Background: a toy robot in a space suit needs hands that look like grippers. They don't move and hold nothing, but children will lift the toy by them.

What it must fit and do:
- Sit on the flat end of the arm's cuff, about 17 × 17 mm outside, with an ABS end wall 1.4 mm thick.
- Fix through a slot in that wall, 3.1 mm wide. It starts 5.7 mm in front of the cuff's centre and is open to the rear until the arm's second half closes it.
- Use no more than 13 × 13 mm inside the cuff.
- Take a 10 N pull along the forearm.
- Have no sharp edges or points.
- Suit either arm; the product has two, so 100,000 a year.

With no grip to drive, the hand can be one solid ABS moulding: a constant outline 11.3 thick, parted in the middle so that it drafts 0.6° both ways.

The outline is a short thumb and a longer hooked finger with a 6 mm gap between, 14.8 wide and 13.8 long. The palm is 3.9 thick and the hook 3. Outer edges are rounded by 0.5. Front and rear are alike, so turning it over gives the other hand.

A T-shaped stem fixes it. A neck 3 wide slides along the cuff's slot, and a head 8 wide and 1.5 thick catches behind the end wall. At 10 N each shoulder of the head carries 5 N about 1.3 from the neck: 6.5 N mm on a section of 4.2 mm³, or 1.5 MPa. Cement stops any rattle.

The gate is on the stem's head, which the cuff hides.

The part in build123d (millimetres):

```python
"""Claw. The cuff's end lies on y = 0; the thumb is at -x."""

import math
from build123d import *

FINE_DRAFT = 0.6
CLAW_W = 14.8
CLAW_L = 13.8
CLAW_T = 11.3
THUMB, FINGER, PALM, GRIP = (4.4, 7.2), (9, 3), 3.9, 6
CUFF_END, STEM, STEM_HEAD = 1.4, 3, (8, 1.5)


def rounded(points, radii):
    """A polygon in XY with a radius at each corner (0 leaves it sharp)."""
    points, turns = [Vector(p) for p in points], []
    for k, (p, r) in enumerate(zip(points, radii)):
        a, b = (points[k - 1] - p).normalized(), (points[(k + 1) % len(points)] - p).normalized()
        half = math.radians(a.get_angle(b)) / 2
        turns.append([p + a * (r / math.tan(half)), p + (a + b).normalized() * (r / math.sin(half) - r), p + b * (r / math.tan(half))] if r else [p])
    edges = []
    for k, turn in enumerate(turns):
        edges += [Edge.make_three_point_arc(*turn)] if len(turn) > 1 else []
        edges.append(Edge.make_line(turn[-1], turns[(k + 1) % len(turns)][0]))
    return Wire(edges)


(thumb, thumb_l), (finger, finger_t), (head, head_t), half, neck = THUMB, FINGER, STEM_HEAD, CLAW_W / 2, CUFF_END + 0.1
grip = thumb - half
corners = [(-half, 0), (-half, -thumb_l), (grip, -thumb_l), (grip, -PALM), (grip + GRIP, -PALM), (grip + GRIP, finger_t - CLAW_L),
           (half - finger, finger_t - CLAW_L), (half - finger, -CLAW_L),
           (half, -CLAW_L), (half, 0), (STEM / 2, 0), (STEM / 2, neck), (head / 2, neck), (head / 2, neck + head_t), (-head / 2, neck + head_t),
           (-head / 2, neck), (-STEM / 2, neck), (-STEM / 2, 0)]
with BuildPart() as claw:
    outline = Face(rounded(corners, [0, 1, 0.8, 2.4, 2.9, 0.6, 0.8, 0.8, 1.6] + [0] * 9))
    for way in (1, -1):
        extrude(outline, CLAW_T / 2, dir=(0, 0, way), taper=FINE_DRAFT)
    fillet([e for e in claw.edges() if abs(e.center().Z) > CLAW_T / 2 - 0.01 and e.center().Y < -0.5], 0.5)

result = claw.part
```
